- The lower end plate of a foam float. It takes the mooring's pull from a frame below and passes it to three tie rods.
- Datum: the buoy's vertical axis.
- Rods of 19.05 mm at radius 250, bearings 90, 210 and 330°. Each draws the plate against a 25.4 mm steel tube with 25 kN.
- Frame tubes of 22.2 mm, stainless 316, rise to the underside at radius 198 on the same bearings.
- Above lies the foam's foot, 590 mm across with a 272 mm central bore, and notched to 85 mm radius round the axis of each pipe fitting. The plate must bear on it.
- Pipe fittings of 130 mm stand at radius 305, bearings 30, 150 and 270°, and are screwed in by hand from below.
- A battery well ends 16 mm above the plate, and lake water should reach its floor.
- Mooring snatch: 2,000 N, up to 30° off the axis, shared by the frame tubes.
- 120 a year.

Everything here lies in one plane, so the plate is laser-cut from 5 mm stainless 316, the metal of the frame tubes that are welded to it.

Its outline has three lobes, out to 278 mm radius, which carry the rods. Between them it is scalloped back to 190 mm from the axis. That leaves 50 mm to the pipe fittings, so the plate is not in the way of a hand or a strap wrench; the foam, 20 mm from the fittings, is the closer neighbour. The lobe corners are rounded at 45 mm.

The rod holes are 20.6 mm, smaller than the 25.4 mm tubes, so each tube seats on metal all round. The frame tubes stand 52 mm further in, which leaves room to turn the rod nuts.

A 245 mm central hole lets lake water reach and cool the well's floor. At its narrowest the plate still covers a 54 mm wide band of foam. The 5 mm thickness has yet to be tested under a slanting snatch.

The model, in CadQuery:

```python
"""Keel plate."""

import cadquery as cq

LOBES = (90, 210, 330)  # bearings of the rods and frame tubes
PORTS = (30, 150, 270)  # bearings of the pipe fittings
UNC_CLEAR = 20.6
LOBE_FILLET = 45
KEEL_T, KEEL_R, KEEL_HOLE, KEEL_NOTCH_AT, KEEL_NOTCH_R = 5, 278, 245, 380, 190
EYE_R = 250


def lobed(radius, notch_at, notch_r, thickness):
    notches = (
        cq.Workplane("XY")
        .polarArray(notch_at, PORTS[0], 360, len(PORTS))
        .circle(notch_r)
        .extrude(thickness)
    )
    return (
        cq.Workplane("XY")
        .circle(radius)
        .extrude(thickness)
        .rotate((0, 0, 0), (0, 0, 1), PORTS[0])
        .cut(notches)
        .edges("|Z")
        .fillet(LOBE_FILLET)
        .faces(">Z")
        .workplane(origin=(0, 0, 0))
        .polarArray(EYE_R, LOBES[0], 360, len(LOBES))
        .hole(UNC_CLEAR)
    )


plate = (
    lobed(KEEL_R, KEEL_NOTCH_AT, KEEL_NOTCH_R, KEEL_T)
    .faces(">Z")
    .workplane(origin=(0, 0, 0))
    .hole(KEEL_HOLE)  # the water cools the well's floor
)

result = plate
```
